Service staff take this panel off the back of a robot's tower to change the battery. It also lets in the cooling air.

Heights are from the floor, x from the tower's middle:
- The opening is 552 wide between the tower's flanks, from a sill at z = 232 to a fixed panel whose lower edge is at z = 561.
- It lies against two posts with M5 threads at x = ±225, z = 330 and 530, and two blocks with M5 threads at x = ±260, z = 400. The outer face is to end 4 mm behind these seats, flush with the tower's edge.
- The battery's handle comes within 3 mm of the seats' plane, at z = 330 to 346.
- The air leaves through 2,100 mm² of vents higher up; the inlet must not be the tighter of the two.
- No finger may reach the battery's terminals.
- It is wiped daily.

150 a year are needed.

Everything this panel meets lies in one plane, so it can be a flat ABS sheet, routed with all its holes in one go by a 4 mm cutter and with no forming tool. A laser is no choice here: it melts the edges of ABS and gives off hydrogen cyanide. The 4 mm thickness brings it flush with the tower's edge and leaves the inside free for the battery's handle.

It is 551 mm wide, half a millimetre clear of each flank, and 328 mm high. It stands on the sill and stops 1 mm below the fixed panel. Six 5.5 mm holes take the M5 screws. Four pull it onto the posts, and the two at z = 400 tie the flanks to it.

The inlet is five slots of 140 × 4.5 mm, centred at z = 440. Together they open 3,100 mm², half as much again as the outlet. At 4.5 mm high they keep fingers out, and their round ends leave no sharp corner for a crack to start from.

The model, in CadQuery:

```python
"""Battery hatch, drawn lying flat: y is the height from the floor, and z runs inward from the outer face."""

import math
import cadquery as cq

NOSE_R = 350
NOSE_ANGLE = 30  # half of the nose arc
CORNER_R = 200
SIDE_DRAFT = 3
TOWER_DEPTH = 315
WALL = 4
SEAM = 1
CORNER_X = (NOSE_R - CORNER_R) * math.sin(math.radians(NOSE_ANGLE))
CORNER_Y = NOSE_R - (NOSE_R - CORNER_R) * math.cos(math.radians(NOSE_ANGLE))
HALF = CORNER_X + CORNER_R / math.cos(math.radians(SIDE_DRAFT)) + (TOWER_DEPTH - CORNER_Y) * math.tan(math.radians(SIDE_DRAFT))
BAND_Z = (208, 224)
DECK_Z = BAND_Z[1]
COAMING = 8
SILL = (536, 20, COAMING)  # under the hatch
CLEAR = {3: 3.4, 4: 4.5, 5: 5.5, 6: 6.6, 8: 9, 12: 13.5}
BLOCK = 30
SHELL_BLOCK_Z = (400, 640, 890)
BACK_T = 4
BACK_Y = TOWER_DEPTH - BACK_T
PROFILE_X = 225
HATCH_Z, HATCH_SCREW_Z = (DECK_Z + SILL[2], 560), (330, 530)
INLET_AT = (0, 440)
SIDES = (-1, 1)


def cos(degrees):
    return math.cos(math.radians(degrees))


def tan(degrees):
    return math.tan(math.radians(degrees))


def side_x(y, inset=0):
    """Half the tower's width on its flat sides."""
    return HALF - inset / cos(SIDE_DRAFT) - (TOWER_DEPTH - y) * tan(SIDE_DRAFT)


SHELL_SCREW_X = side_x(BACK_Y - BLOCK / 2, WALL) - BLOCK / 2
SHELL_SCREWS = [(side * SHELL_SCREW_X, z) for z in SHELL_BLOCK_Z for side in SIDES]
HATCH_SCREWS = [(side * PROFILE_X, z) for side in SIDES for z in HATCH_SCREW_Z]

hatch = (
    cq.Workplane("XY")
    .moveTo(0, sum(HATCH_Z) / 2)
    .rect(2 * side_x(BACK_Y, WALL) - SEAM, HATCH_Z[1] - HATCH_Z[0])
    .extrude(BACK_T)
    .pushPoints(HATCH_SCREWS + SHELL_SCREWS[:2])
    .circle(CLEAR[5] / 2)
    .cutBlind(BACK_T)
    .center(*INLET_AT)
    .rarray(1, 9, 1, 5)
    .slot2D(140, 4.5)
    .cutBlind(BACK_T)
)

result = hatch
```
